Under the free edge of a sheet-metal table leaf, something must carry a press frame that lands there with 2.5 kN, at any point along the edge. The leaf is 6 mm stainless steel; measured from the middle of its underside, its two downturned skirts have their inner faces at 472.5 mm left and right, with 12 mm inside bend radii. Two clamp housings, each 120 mm wide and centred 300 mm left and right, pass across the edge and hang 54 mm below the leaf, and a fixed deck lies 114 mm below it. 240 a year.

The load wants depth, and the deck allows less than 114 mm. The beam is a plate on edge, 945 mm long from skirt to skirt, 106 mm deep and 12 mm thick, which leaves 8 mm over the deck. It is cut from 304, like the leaf it is welded to.

Two notches, 128 mm wide and 59 mm deep, let the housings through with 4 mm at each side and 5 mm below. They leave 47 mm of depth, and that is the weak section. With the whole 2.5 kN at a notch's inner edge, 236 mm from the middle, the moment is 2500 x 236.5 x 708.5 / 945 = 443 N m. Over 12 x 47² / 6 = 4418 mm³ that is 100 MPa, about half of what 304 yields at.

The upper corners are cut off by 12 mm to clear the leaf's bends. The notches have 10 mm corner radii.

The part in build123d (millimetres):

```python
"""Edge beam."""

from functools import cache
from build123d import *

FRONT = Rot(90, 0, 0)
BOTH = (-1, 1)  # front and rear, or left and right
TABLE_TOP = 930
SIDE_BEAM = (60, 50)
SIDE_X = 510
TABLE_INNER = SIDE_X - SIDE_BEAM[0] / 2
LEAF_T = 6
LEAF_SHIM, EDGE_BEAM, EDGE_NOTCH_Z = 1.5, (12, 106), 865
LEAF_HALF = TABLE_INNER - LEAF_SHIM
CLAMP_X = 300
CLAMP_BODY = (120, 54)
CLAMP_SLOT = CLAMP_BODY[0] + 8


def prism(points, amount, plane=Plane.XY, mode=Mode.ADD, both=False):
    with BuildSketch(plane) as outline:
        Polygon(*points, align=None)
    extrude(outline.sketch, amount, dir=plane.z_dir, both=both, mode=mode)


def window(length, width, place, depth, r=5):
    with BuildSketch(Plane(place)) as outline:
        RectangleRounded(length, width, r)
    extrude(outline.sketch, depth, both=True, mode=Mode.SUBTRACT)


@cache
def make_edge_beam():
    """Welded under a leaf's edge from skirt to skirt, where the head lands; the clamp passes through its notches"""
    (t, depth), end, bend = EDGE_BEAM, LEAF_HALF - LEAF_T, 2 * LEAF_T
    half = [(end - bend, 0), (end, -bend), (end, -depth)]
    with BuildPart() as part:
        prism(half + [(-x, z) for x, z in half[::-1]], t / 2, Plane.XZ, both=True)
        for s in BOTH:
            window(CLAMP_SLOT, 2 * (TABLE_TOP - LEAF_T - EDGE_NOTCH_Z), Pos(s * CLAMP_X, 0, 0) * FRONT, t, 10)
    return part.part


result = make_edge_beam()
```
